- Holds one side of a small camera in a drone's aluminium nose wall, and lets its tilt be set by hand.
- Datum: the window's centre, on a seat sunk in the wall's inner face. From the seat to the wall's outer face is 5.3 mm, but 4.5 mm at the very top of the window.
- Window: four lobes centred 5.5 mm from the middle, two of radius 5.5 fore and aft, two of radius 5 above and below, blended with 3.5 mm radii. The seat extends 1 mm beyond the outline.
- The window is turned 18 degrees, front end up.
- Camera: its side lies 1 mm inward of the seat. Two M2 screws, 6 mm apart, enter it from outside; their heads should be sunk.
- Tilt: level to 35 degrees up, held against constant vibration.
- It should go in by thumb and not come out in use.
- 4,000 a year, for both sides of the drone.

Friction has to hold both the tilt and the part itself, so it must be soft yet tough. I mould it in TPU; 4,000 a year carries a simple two-plate mould.

The plug is 0.06 mm a side larger than the window and has no draft, so it grips over its whole depth. I expect about 30 N of thumb force, still to be tested. A 0.4 mm chamfer leads it in. A flange 1 mm thick and 0.8 mm wide stops it at the seat, and the camera then keeps it from backing out.

Two curved slots of 3 mm radius, 2.2 mm wide, take the screws. Each spans 44 degrees about the window's 18-degree line, so the camera turns from just below level to 40 degrees up.

A recess 11 mm across and 3.5 mm deep sinks the heads and leaves 3.2 mm of TPU under them. Recess, slots and the two curved pockets have draft. The outline is symmetrical, so one piece fits both sides.

The part in CadQuery (millimetres):

```python
"""Camera insert. Pushed into its window from inside, up to the flange at z = 0; the camera's M2 screws go through the two slots.

Drawn unturned: x runs along the window's 18-degree line, and z points out of the wall.
"""

import math

import cadquery as cq

M2_HOLE = 2.2
NOSE_Y = 13.0
NOSE_T, NOSE_JOG = 5.0, 0.8  # the wall's thickness at top and bottom, and what it gains on the outside in between
FLANGE_SEAT_DEPTH = 0.5
CAMERA_WIDTH = 20  # 19 and 20 mm FPV cameras with M2 side screws
WIDE_LOBE, NARROW_LOBE, LOBE_BLEND = (5.5, 5.5), (5.5, 5), 3.5  # centre from the middle, radius
INSERT_GRIP = 0.06  # a side: a thumb seats the undrafted plug with about 30 N, and flange and camera then trap it
INSERT_DRAFT = 0.5
INSERT_LIP, INSERT_PROUD, INSERT_LEAD_IN = 0.8, 0.4, 0.4
INSERT_FLANGE = NOSE_Y - NOSE_T / 2 + FLANGE_SEAT_DEPTH - CAMERA_WIDTH / 2
INSERT_PLUG = NOSE_T + NOSE_JOG - FLANGE_SEAT_DEPTH + INSERT_PROUD
RECESS_D, RECESS_DEPTH = 11, 3.5
SCREW_SLOT_R, SCREW_SLOT_ARC = 3, 44  # the camera tilts from level to 40 degrees up
DIMPLE_D, DIMPLE_DEPTH = 1.5, 1
POCKET_R, POCKET_W, POCKET_ARC, POCKET_DEPTH = 8, 1.5, 34, 3


def lobes(grow=0.0):
    """The four-lobed outline of the camera insert and of its window."""
    sketch = cq.Sketch().circle(WIDE_LOBE[1] + 1)
    for (centre, radius), first in ((WIDE_LOBE, 0), (NARROW_LOBE, 90)):
        sketch = sketch.parray(-centre, first, 360, 2).circle(radius + grow).reset()
    return sketch.clean().vertices().fillet(LOBE_BLEND - grow).reset()


def arc_slots(z, radius, width, arc, first, depth):
    """Two opposite curved slots about the insert's middle, drafted from z down."""
    top = width / 2
    bottom = top - depth * math.tan(math.radians(INSERT_DRAFT))
    band = (
        cq.Workplane("XZ", origin=(0, 0, z))
        .polyline([(radius - top, 0), (radius + top, 0), (radius + bottom, -depth), (radius - bottom, -depth)])
        .close()
        .revolve(arc, (0, 0, 0), (0, 1, 0))
    )
    end = (
        cq.Workplane("XZ", origin=(radius, 0, z))
        .polyline([(0, 0), (top, 0), (bottom, -depth), (0, -depth)])
        .close()
        .revolve(180, (0, 0, 0), (0, 1, 0))
    )
    slot = band.union(end.rotate((0, 0, 0), (0, 0, 1), arc)).union(end.mirror("XZ"))
    slot = slot.rotate((0, 0, 0), (0, 0, 1), first - arc / 2)
    return slot.union(slot.rotate((0, 0, 0), (0, 0, 1), 180))


floor = INSERT_PLUG - RECESS_DEPTH
plug = cq.Workplane("XY").placeSketch(lobes(INSERT_GRIP)).extrude(INSERT_PLUG).faces(">Z").chamfer(INSERT_LEAD_IN)
flange = cq.Workplane("XY").placeSketch(lobes(INSERT_LIP)).extrude(-INSERT_FLANGE)
recess_floor_r = RECESS_D / 2 - RECESS_DEPTH * math.tan(math.radians(2 * INSERT_DRAFT))
recess = (
    cq.Workplane("XZ")
    .polyline([(0, floor), (recess_floor_r, floor), (RECESS_D / 2, INSERT_PLUG), (0, INSERT_PLUG)])
    .close()
    .revolve(360, (0, 0, 0), (0, 1, 0))
)
pockets = arc_slots(INSERT_PLUG, POCKET_R, POCKET_W, POCKET_ARC, 90, POCKET_DEPTH)
screw_slots = arc_slots(floor, SCREW_SLOT_R, M2_HOLE, SCREW_SLOT_ARC, 0, floor + INSERT_FLANGE)

result = (
    plug.union(flange)
    .cut(recess)
    .cut(pockets)
    .cut(screw_slots)
    .faces(">Z")
    .workplane(offset=-RECESS_DEPTH, origin=(0, 0, 0))
    .hole(DIMPLE_D, DIMPLE_DEPTH)
)
```
